On the outside of each of a robot's elbows, bolt heads and a cable lie open on the arm's frame. Design the cover that closes this place and comes off for service.

Heights count outward from the frame's pad, positions from the elbow axis toward the shoulder.

- Four M3 threads in the pad, 6 mm deep: 39 mm up and 14 to either side, 72 mm up and 11 to either side.
- The bolt heads are flush with the pad. The cable, on its mount, rises 1.8 mm above it.
- Round the pad lies the arm's thin shell, which has no screws; this cover must hold it down. Its ledge is 4 mm below the pad and 4.3 mm wide. The opening inside the ledge has radius 42 round the elbow axis and 19 round a point 82 mm up. The pad ends 5 mm or more inside this opening, and the frame round it lies 6 mm lower.
- People brush against it. Indoors.
- Six a year, for left and right alike.

The cover is a shallow teardrop tray, symmetrical about the arm, so one print fits both elbows. It is printed in PETG.

The rim does two jobs, which makes it 6.5 mm wide. Its outer 4 mm or so lies on the shell's ledge, to hold the shell down. The inner 2.2 mm carries on as a lip, 1.2 mm deep, that drops into the opening with 0.3 mm of play and centres the cover. The outer part reaches 4.3 mm below the pad, 0.3 mm past the ledge, so it lands before the bosses and the screws press the shell down. A rim level with the ledge would only touch it, and a print 0.2 mm out could leave the shell loose; here such a print still has 0.1 mm of nip.

Inside, the roof stands 5 mm above the pad, 3.2 mm clear of the cable. It is 3 mm thick, less a shallow 0.8 mm recess in the outer face. The outer edge is rounded at 5 mm for passing sleeves and elbows.

Four 10 mm bosses stand on the pad and set the height. Each leaves 3 mm under an M3 head, so an 8 mm screw enters 5 mm of the 6 mm thread, and the heads lie below the face.

CAD program (CadQuery, mm):

```python
"""Elbow cover. The pad is at x = -52 and outward is -x; the elbow axis is at z = -300, with the shoulder toward +z."""

import math
import cadquery as cq

CLEAR = {2: 2.4, 2.5: 2.9, 3: 3.4, 4: 4.5, 5: 5.5, 6: 6.6, 10: 11, 12: 14}  # ISO 273 medium, but M12 has 0.5 more

UPPER_ARM = 300
SPINE_PAD = 52
ELBOW_SCREWS = [(-11, -228), (11, -228), (-14, -261), (14, -261)]


def across(along):
    return cq.Workplane("YZ", origin=(along, 0, 0))


def belt(plane, low, high):
    """What a belt encloses that runs anticlockwise round two discs (v, radius), one above the other."""
    (v1, r1), (v2, r2) = low, high
    sin = (r1 - r2) / (v2 - v1)
    cos = math.sqrt(1 - sin**2)
    return (
        plane.moveTo(r1 * cos, v1 + r1 * sin)
        .lineTo(r2 * cos, v2 + r2 * sin)
        .threePointArc((0, v2 + r2), (-r2 * cos, v2 + r2 * sin))
        .lineTo(-r1 * cos, v1 + r1 * sin)
        .threePointArc((0, v1 - r1), (r1 * cos, v1 + r1 * sin))
        .close()
    )


def elbow_plan(inset, start, end):
    return belt(across(start), (-UPPER_ARM, 46 - inset), (-218, 23 - inset)).extrude(end - start)


def rounds(points, d, start, end):
    return across(start).pushPoints(points).circle(d / 2).extrude(end - start)


def screw_seats(body, points, seat, far, skin):
    """Bosses from a link's face out to the skin, bored so that an M3 head bears on 3 mm."""
    return (
        body.union(rounds(points, 10, seat, far).intersect(skin))
        .cut(rounds(points, CLEAR[3], seat, far))
        .cut(rounds(points, 6.2, seat + math.copysign(3, far - seat), far))
    )


def make_elbow_cover():
    # the shell's ledge is at -48: the rim lands 0.3 before the bosses and nips it
    skin = elbow_plan(0, -47.7, -60).faces("<X").edges().fillet(5)
    cover = (
        skin.union(elbow_plan(4.3, -46.5, -48))
        .cut(elbow_plan(6.5, -46.5, -57))
        .cut(elbow_plan(15, -60, -59.2))
    )
    return screw_seats(cover, ELBOW_SCREWS, -SPINE_PAD, -62, skin.translate((2, 0, 0)))


result = make_elbow_cover()
```
